- Bearing for the drive shaft of a hand-worked switch, where the shaft leaves a steel bracket. It also earths the shaft.
- Bracket: 2 mm thick, with a 23 mm reamed hole.
- Shaft journal: 18.84 mm in diameter, steel.
- Inside the bracket a rotating disc of 22 mm must be kept from rubbing on the steel.
- Outside, a wave washer of 25.5 mm outside diameter pushes inward with about 40 N. There is 1.5 mm of length for the bearing between it and the bracket.
- Sideways load: about 320 N in normal use, 2 kN under abuse. Turning: 80° to and fro, some 7,000 cycles.
- No oiling point can be reached once it is built in.
- 30,000 a year.

It must run without later oiling and still conduct, which rules out plastic. Oil-filled sintered bronze does both and comes from the press nearly finished.

The body is 23.08 mm outside, a light press fit in the 23 mm hole. The bore is made 19 mm. Pressing in closes it by up to 0.09 mm, so at least 0.07 mm of play remains on the journal.

A collar of 26 × 1.5 mm seats on the outside of the bracket. It gives the wave washer a full bronze face, and the washer's push keeps the earth path closed.

The inner end stands 0.2 mm proud of the bracket, so the rotating disc runs on bronze. That makes the bush 3.7 mm long. Under abuse the pressure is 2,000/(19 × 3.7) = 28 MPa, and about 4.5 MPa in normal use.

The model, in OpenSCAD:

```openscad
// Bush.

$fn = 96;

WIDTH = 150;
RIM = 3;
BRACKET_T = 2;
BRACKET_X = WIDTH / 2 - RIM;
DRIVER_X = BRACKET_X - 0.2;
JOURNAL_D = 19;
BUSH_D = 23;
COLLAR_D = 26;
COLLAR_T = 1.5;
WAVE_X = BRACKET_X + BRACKET_T + COLLAR_T;

module bush() {
    bush_r = (BUSH_D + 0.08) / 2;
    height = WAVE_X - DRIVER_X;
    collar_z = height - COLLAR_T;

    rotate_extrude()
        polygon([
            [JOURNAL_D / 2, 0],
            [bush_r, 0],
            [bush_r, collar_z],
            [COLLAR_D / 2, collar_z],
            [COLLAR_D / 2, height],
            [JOURNAL_D / 2, height]
        ]);
}

bush();
```
